The rear pulley of a crawler's rubber track runs free and keeps the belt stretched. Measure from the belt's inner edge, outward along the axle.
- Belt: T10 profile, 100 mm wide, 1,400 mm long, round two equal pulleys 490 mm apart. That makes 42 teeth. A guide rib, 10 mm wide and 5 mm high, runs along its middle at 50 mm.
- Hub, with the bearings inside: a barrel from 17 to 83 mm, 40 mm in diameter inward of its flange and 40.08 mm outward of it. The flange, 64 mm across and 5 mm thick, lies on the inner side with its seating face at 40 mm. It has six 5.5 mm holes on a 54 mm circle for M5 × 16 screws, put in from the inner side.
- Belt pull on the axle: 560 N as set, up to 1,160 N when warm.
- Fixed walls stand 6 mm beyond each edge of the belt.
- Wet, sunny, gritty; 400 a year.

At 400 a year I machine this from acetal bar instead of paying for a mould. The bar must be a UV-stabilised grade, as sunlight makes plain acetal chalk and crack. Acetal doesn't rust and hardly swells in water, so the tooth pitch stays true. It does grow with heat: I cut the outside to 131.7 mm at 20 °C, and it reaches the nominal 131.85 mm at about 30 °C.

The 42 gaps are 3.4 mm deep with 25° flanks. A 12 mm groove takes the guide rib, and its 120 mm floor leaves 0.85 mm under the rib. That groove would leave only 3 mm of rim, so I put the 20 mm web straight beneath it, from 40 to 60 mm. Both sides are dished 40 mm deep to save weight, and three 22 mm holes lighten the web.

The hub presses into a 40 mm bore that runs on through a 46 mm boss to 83 mm. The web is thick enough for blind M5 threads 13 mm deep, which take the 11 mm of screw that passes the flange.

The part in build123d (millimetres):

```python
"""Idler pulley."""

from math import cos, radians, sin, tan
from build123d import *

CUT = Mode.SUBTRACT
EDGE = 0.5  # lead-in chamfer
PITCH = {3: 0.5, 4: 0.7, 5: 0.8, 6: 1, 8: 1.25}


def polar(radius, angle, centre=(0, 0)):
    return centre[0] + radius * cos(radians(angle)), centre[1] + radius * sin(radians(angle))


def both(size, centre=0):
    return centre - size, centre + size


BELT_W = 100
GROOVE_W = 12
PULLEY_D, PULLEY_TEETH, PULLEY_GROOVE_D = 131.7, 42, 120  # the acetal grows to the 131.85 of DIN 7721 at 30 C
GAP_ROOT, GAP_DEPTH, GAP_FLANK = 3.4, 3.4, 25  # DIN 7721 T10 groove, form N
GROOVE = both(GROOVE_W / 2, BELT_W / 2)
DISH_D, DISH_DEPTH, DISH_R, HUB_D, HUB_L = 114, 40, 4, 46, 66
IDLER_BARREL = 40
HUB_SCREWS, HUB_TAP = [polar(27, 15 + 60 * k) for k in range(6)], 13
LIGHTENING_D, LIGHTENING_HOLES = 22, [polar(39, 45 + 120 * k) for k in range(3)]
HUB_SINK = (BELT_W - HUB_L) / 2
PULLEY = [(PULLEY_D, BELT_W)]
HUB_FACE = DISH_DEPTH - HUB_SINK


def outline(points, plane=Plane.XY):
    """A sketch through (x, y) or (x, y, corner radius)."""
    with BuildSketch(plane) as sketch:
        turn = sum(a[0] * b[1] - a[1] * b[0] for a, b in zip(points, points[1:] + points[:1]))
        Polygon(*[p[:2] for p in (points if turn > 0 else points[::-1])], align=None)
        for p in points:
            if len(p) == 3:
                fillet(sketch.vertices().sort_by_distance((p[0], p[1], 0))[0], p[2])
    return sketch.sketch


def contour(steps, inside=False, start=0):
    """(radius, z) along a stepped shaft or bore, with a lead-in on each edge."""
    points, z, way = [], start, -1 if inside else 1
    for k, (d, long, *cone) in enumerate(steps):
        r = d / 2
        first, last = (not 0 <= n < len(steps) or way * (d - steps[n][0]) > 2 * EDGE for n in (k - 1, k + 1))
        rise, run = (2 * EDGE, cone[0]) if cone else (EDGE, EDGE)
        points += [(r - way * rise, z), (r, z + run)] if first else [(r, z)]
        z += long
        points += [(r, z - EDGE), (r - way * EDGE, z)] if last else [(r, z)]
    return points


def spun(points, mode=Mode.ADD):
    """Revolves a line of (radius, z) about z."""
    closed = [(0, points[0][1])] * bool(points[0][0]) + points + [(0, points[-1][1])] * bool(points[-1][0])
    revolve(outline(closed, Plane.XZ), Axis.Z, mode=mode)


def rounds(d, start, end, at=((0, 0),), plane=Plane.XY, mode=Mode.ADD):
    with BuildSketch(plane.offset(start)) as sketch, Locations(*at):
        Circle(d / 2)
    extrude(sketch.sketch, end - start, mode=mode)


def holes(d, start, end, at=((0, 0),), plane=Plane.XY):
    rounds(d, start, end, at, plane, CUT)


def drilled_depth(size, depth):
    return depth + 3 * PITCH[size]


def tapped(size, depth, mouth, way):
    """A blind tapped hole, with the tap drill's run-on and point."""
    core, floor = (size - PITCH[size]) / 2, drilled_depth(size, depth)
    with BuildPart() as tool:
        spun([(size / 2, 0), (size / 2, depth), (core, depth), (core, floor), (0, floor + core * tan(radians(31)))])
    add(Plane(mouth, z_dir=way) * tool.part, mode=CUT)


barrel = IDLER_BARREL

floor, rim = BELT_W - DISH_DEPTH, PULLEY_D / 2
mouth = GAP_ROOT / 2 + GAP_DEPTH * tan(radians(GAP_FLANK))
gap = outline([(rim - GAP_DEPTH, -GAP_ROOT / 2), (rim, -mouth), (rim, mouth), (rim - GAP_DEPTH, GAP_ROOT / 2)])
with BuildPart() as pulley:
    spun(contour(PULLEY))
    holes(PULLEY_D, *GROOVE)
    rounds(PULLEY_GROOVE_D, *GROOVE)
    spun([(DISH_D / 2, 0), (DISH_D / 2, DISH_DEPTH, DISH_R)], CUT)
    spun([(HUB_D / 2, BELT_W - HUB_SINK), (HUB_D / 2, floor, DISH_R), (DISH_D / 2, floor, DISH_R), (DISH_D / 2, BELT_W)], CUT)
    spun(contour([(barrel, HUB_L - HUB_FACE)], True, DISH_DEPTH), CUT)
    holes(LIGHTENING_D, 0, BELT_W, LIGHTENING_HOLES)
    for x, y in HUB_SCREWS:
        tapped(5, HUB_TAP, (x, y, DISH_DEPTH), (0, 0, 1))
    with BuildSketch(), PolarLocations(0, PULLEY_TEETH, 180 / PULLEY_TEETH):
        add(gap)
    extrude(amount=BELT_W, mode=CUT)

result = pulley.part
```
